Each driven wheel of a heavy indoor vehicle hangs in a sprung carriage that slides on four upright posts; design one post, of which 240 are needed a year. Its upper end meets a milled seat with a 30 mm bore, 9 deep, and four M10 threads on a 70 mm circle. Measured down from that seat, the carriage's two bronze bushes (bore 40, rims 54 across) reach from 132 to 320 mm at mid-travel, must move 30 mm up and down, and must be stopped at both ends, below by a 5 mm washer with a 13.5 mm hole. A coil spring of 113 mm bore surrounds the upper part, and the post's share of the wheel's side pull is 1.05 kN, acting at the floor, 545 mm below the seat with the carriage fully down.

The post must guide, stop the carriage and stand square on its seat, so I turn it in one piece from C45 bar and blacken it. The running length is 39.75 mm in diameter, which leaves play in the 40 mm bushes after pressing.

A 52 mm shoulder 102 mm below the seat meets the upper bush's rim after 30 mm of travel. The lower end lies at 350 mm, so a washer there stops the other bush after the same distance; an M12 thread, 28 deep, takes its screw.

The worst bending is at the shoulder: 1.05 kN × (545 − 102) mm = 465 N m, or 75 MPa in the shaft. Above it the 52 mm head carries the moment into a flange of 88 × 16, which passes inside the spring and has four 11 mm holes. A spigot of 29.96 mm, 8 long, centres the post, so the screws only clamp.

The part in CadQuery (millimetres):

```python
"""Guide post, upright as fitted. z = 0 is the floor at mid-travel; the seat lies at z = 515."""

import math
import cadquery as cq

PITCH = {3: 0.5, 4: 0.7, 5: 0.8, 6: 1, 8: 1.25, 10: 1.5, 12: 1.75, 16: 2}  # ISO 261, coarse
CLEAR = {3: 3.4, 4: 4.5, 5: 5.5, 6: 6.6, 8: 9, 10: 11, 12: 13.5, 16: 17.5}  # ISO 273, medium
FIT = 0.04  # play of a pilot in its H7 seat, taken off the pilot
LEAD_IN = 0.8
SKIM = 1  # what is milled off rolled or welded plate to give a true seat
DRILL_POINT = math.tan(math.radians(20))  # a 140 degree point: height over radius


def revolved(points):
    """The solid that a half section of (radius, z) points sweeps about z."""
    return cq.Workplane("XZ").polyline(points).close().revolve(360, (0, 0), (0, 1))


def tapped(z, m, depth):
    """Blind thread going up from z, drilled three pitches deeper."""
    core, end = (m - PITCH[m]) / 2, depth + 3 * PITCH[m]
    return revolved(
        [(0, 0), (m / 2, 0), (m / 2, depth), (core, depth), (core, end), (0, end + core * DRILL_POINT)]
    ).translate((0, 0, z))


DECK_Z = 550
DECK_T = 12
FRAME_TOP = DECK_Z - DECK_T
PAD_T = 25
SPRUNG_LOW = 378
SPRUNG_Z = SPRUNG_LOW + SKIM
TRAVEL, POST_D, POST_HEAD, POST_PLAY = 30, 40, 52, 0.25  # a pressed bush closes in by 0.06
POST_FLANGE, POST_FLANGE_T, POST_PCD, POST_SPIGOT, POST_SPIGOT_L = 88, 16, 70, 30, 8
BUSH_LIP = 4
GUIDE_L = 180
SEAT_DEEP = 2
POST_TOP = FRAME_TOP - PAD_T + SEAT_DEEP
POST_STEP = SPRUNG_Z + BUSH_LIP + TRAVEL
POST_LOW = SPRUNG_Z - GUIDE_L - BUSH_LIP - TRAVEL
POST_THREAD = 28

shaft_r = (POST_D - POST_PLAY) / 2
head_r = POST_HEAD / 2
flange_r = POST_FLANGE / 2
spigot_r = (POST_SPIGOT - FIT) / 2
flange_low = POST_TOP - POST_FLANGE_T
spigot_top = POST_TOP + POST_SPIGOT_L

# half section of (radius, z) points, chamfers included
POST = [
    (0, POST_LOW),
    (shaft_r - 1, POST_LOW),
    (shaft_r, POST_LOW + 1),
    (shaft_r, POST_STEP - 0.6),
    (shaft_r + 0.6, POST_STEP),
    (head_r - 0.5, POST_STEP),
    (head_r, POST_STEP + 0.5),
    (head_r, flange_low - 0.8),
    (head_r + 0.8, flange_low),
    (flange_r - 1, flange_low),
    (flange_r, flange_low + 1),
    (flange_r, POST_TOP - 0.5),
    (flange_r - 0.5, POST_TOP),
    (spigot_r, POST_TOP),
    (spigot_r, spigot_top - LEAD_IN),
    (spigot_r - LEAD_IN, spigot_top),
    (0, spigot_top),
]

bolt_holes = (
    cq.Workplane("XY", origin=(0, 0, flange_low))
    .polarArray(POST_PCD / 2, 45, 360, 4)
    .circle(CLEAR[10] / 2)
    .extrude(POST_FLANGE_T)
)

post = revolved(POST).cut(bolt_holes).cut(tapped(POST_LOW, 12, POST_THREAD))

result = post
```
